Close the end of a 20 mm air cylinder around a sliding 10 mm rod. Datum is the inner face of the retaining circlip, measuring into the bore. The bore is 21 mm wide down to 5.3 mm, then narrows through a 30° cone to 20 mm at 6.2 mm.

Air at up to 7 bar pushes the cover against the circlip with 165 N. It enters through a 1 mm hole in the bore wall, 16.5 mm from the datum, and must reach the piston's face even when the piston is at its stop. The piston stops 16.5 mm from the datum against a 1.5 mm rubber ring, 17 mm outside and 10.5 mm inside, glued to the cover.

The rod also leans on the cover with about 160 N while sliding 15 mm, 60 times a minute each way. Available seals: O-ring 17 x 1.5 and rod U-cup 10 x 14 x 2.5. Yearly need: 3,000.

The cover is a plug, a seal carrier and a plain bearing, so I make it in C360 brass, which runs well on a hard rod and turns cleanly from bar. Bore and outside are cut in one chucking. It is 15 mm long, from circlip to rubber ring.

A 19.97 mm spigot centres it in the 20 mm bore and carries the O-ring. The 17.6 mm groove floor squeezes the cord by 20%. Behind a matching cone, a 20.9 mm flange bears on the circlip.

The U-cup groove sits near the outer end. This leaves about 10 mm of plain bore for the rod: 160 N / (10 x 10 mm) = 1.6 MPa.

The inner 3.5 mm is a nose of 17 mm, the size of the rubber ring, so air can spread around both. A slot 3 mm wide and 1 mm deep across the nose lets air inside the ring while the piston rests on it.

The model, in FreeCAD:

```python
"""Rod cover. z = 0 is the face of the nose; the brief's datum, the circlip's inner face, is at z = 15, and its depths run toward -z."""

import math
import FreeCAD as App
import Part
from FreeCAD import Vector

PLAY = 0.03  # running and slip fits, taken off the shaft
EDGE = 0.3
LEAD_IN = 30
BORE = 20
COVER_BORE = 21  # for the cover's flange; piston seal and cover O-ring pass its circlip groove untouched, and a cone leads them into the bore
ROD = 10
COVER_L, NOSE_D, NOSE_L = 15, 17, 3.5
SPIGOT_END, FLANGE_D = 9, 20.9  # the cover's spigot centres it in the bore and carries its O-ring
AIR_SLOT_W, AIR_SLOT = 3, 1  # across the nose: lets the air inside the damper while the piston rests on it
COVER_ORING_GROOVE, ROD_SEAL_GROOVE = (5.5, 2, 17.6), (10.5, 3, 14)


def groove(sizes, mouth):
    """The ring that cuts a groove, from the diameter mouth to its floor."""
    start, width, floor = sizes
    inside, outside = sorted((floor, mouth))
    base = Vector(0, 0, start)
    return Part.makeCylinder(outside / 2, width, base).cut(Part.makeCylinder(inside / 2, width, base))


def cover_outline():
    """Radius and z of the outside, from the nose to the outer face."""
    spigot, flange = (BORE - PLAY) / 2, FLANGE_D / 2
    cone = (flange - spigot) / math.tan(math.radians(LEAD_IN))
    return [(NOSE_D / 2, 0), (NOSE_D / 2, NOSE_L), (spigot, NOSE_L), (spigot, SPIGOT_END), (flange, SPIGOT_END + cone), (flange, COVER_L - EDGE), (flange - EDGE, COVER_L)]


rod_hole = [(ROD / 2 + EDGE, COVER_L), (ROD / 2, COVER_L - EDGE), (ROD / 2, EDGE), (ROD / 2 + EDGE, 0)]
points = [Vector(r, 0, z) for r, z in cover_outline() + rod_hole]
profile = Part.Face(Part.makePolygon(points + points[:1]))

cover = profile.revolve(Vector(0, 0, 0), Vector(0, 0, 1), 360)
cover = cover.cut(groove(COVER_ORING_GROOVE, COVER_BORE))
cover = cover.cut(groove(ROD_SEAL_GROOVE, ROD - 1))
cover = cover.cut(Part.makeBox(AIR_SLOT_W, BORE, AIR_SLOT, Vector(-AIR_SLOT_W / 2, -BORE / 2, 0)))

result = cover.removeSplitter()
Part.show(result)
```
